Stylists set the tension of their scissors with this piece, by finger and thumb, often with damp hands. It turns on a fixed pivot screw and must hold its setting in steps of 0.02 mm or less along the axis.

Measured from the face toward the blade (z = 0, body toward −z):

- Screw: hardened stainless, M3 × 0.35, ending at z = −3.3.
- A spring plate lies 0.15 mm in front of the face. Two pips on it, at 2.7 mm either side of the axis, press on the dial. They are 0.3 mm high and 0.85 mm wide, with a radial ridge rounded R0.7 and flanks at 120°.
- The blade behind the spring is 11.4 mm wide; stay inside that.
- Axial force: 26 N normally, up to 64 N while passing a step at the tightest setting.

It must come off by hand for sharpening, and never seize. Expect water, oil and disinfectant. 3,000 a year.

Never seizing on a stainless screw rules out a stainless thread, which could gall. I use free-cutting C360 brass, turned from straight-knurled rod and nickel-plated against the wet.

The grip is 10 mm across, inside the blade's width, and 1.9 mm high, with 48 knurl teeth. Toward the blade stands a collar, 7.6 mm across and 0.45 mm high, with 20 radial notches. One step is 0.35 / 20 = 0.0175 mm.

The notches are 120° wide to match the pips, and 0.26 mm deep. At the pips' radius of 2.7 mm they meet in crests, so the pips are led on into the next notch. They run out through the collar's rim, which lets the cutter leave.

A cone 1.2 mm high on the back, tapering to 4 mm, lengthens the thread without a bulky edge. The body is 3.55 mm long in all, so the screw's end stays inside and about 3 mm of thread is engaged. A 3.3 mm countersink helps the thread start.

The model, in CadQuery:

```python
"""Dial."""

from math import radians, tan
import cadquery as cq

THREAD_D = 3
THREAD_MOUTH = 3.3
DIAL_D, DIAL_CHAMFER = 10, 0.2
KNURL_H, KNURL_TEETH, KNURL_DEPTH = 1.9, 48, 0.2
BACK_D, BACK_H = 4, 1.2  # cone on the dial's back, for length of thread
CLICK_D, CLICK_H = 7.6, 0.45  # the notched collar
CLICKS, NOTCH_DEPTH, NOTCH_ANGLE, NOTCH_FROM = 20, 0.26, 120, 2.1  # the notches meet in crests where the pips run
DIAL_H = CLICK_H + KNURL_H + BACK_H

flank = NOTCH_DEPTH * tan(radians(NOTCH_ANGLE / 2))
body = (
    cq.Workplane("XZ")
    .polyline([
        (0, -CLICK_H),
        (DIAL_D / 2 - DIAL_CHAMFER, -CLICK_H),
        (DIAL_D / 2, -CLICK_H - DIAL_CHAMFER),
        (DIAL_D / 2, -CLICK_H - KNURL_H + DIAL_CHAMFER),
        (DIAL_D / 2 - DIAL_CHAMFER, -CLICK_H - KNURL_H),
        (BACK_D / 2, -DIAL_H),
        (0, -DIAL_H),
    ])
    .close()
    .revolve(360, (0, 0), (0, 1))
)

# straight knurl, as the rod is drawn
groove = (
    cq.Workplane("XY")
    .polygon(3, 2 * KNURL_DEPTH)
    .extrude(-DIAL_H)
    .rotate((0, 0, 0), (0, 0, 1), 180)
    .val()
)
knurl = (
    cq.Workplane("XY")
    .polarArray(DIAL_D / 2, 0, 360, KNURL_TEETH)
    .eachpoint(lambda loc: groove.moved(loc))
)
body = body.cut(knurl)
body = body.union(cq.Workplane("XY").circle(CLICK_D / 2).extrude(-CLICK_H))

# for the pips
notch_plane = cq.Workplane("YZ", origin=(NOTCH_FROM, 0, 0))
notch = (
    notch_plane.polyline([(-flank, 0), (0, -NOTCH_DEPTH), (flank, 0)])
    .close()
    .extrude(DIAL_D)
)
notch_end = (
    cq.Workplane("YZ", origin=(NOTCH_FROM, 0, 0))
    .polyline([(0, 0), (flank, 0), (0, -NOTCH_DEPTH)])
    .close()
    .revolve(180, (0, 0), (0, 1))
)
notch = notch.union(notch_end)
for i in range(CLICKS):
    body = body.cut(notch.rotate((0, 0, 0), (0, 0, 1), i * 360 / CLICKS))

result = body.copyWorkplane(cq.Workplane("XY")).cskHole(THREAD_D, THREAD_MOUTH, 90)
```
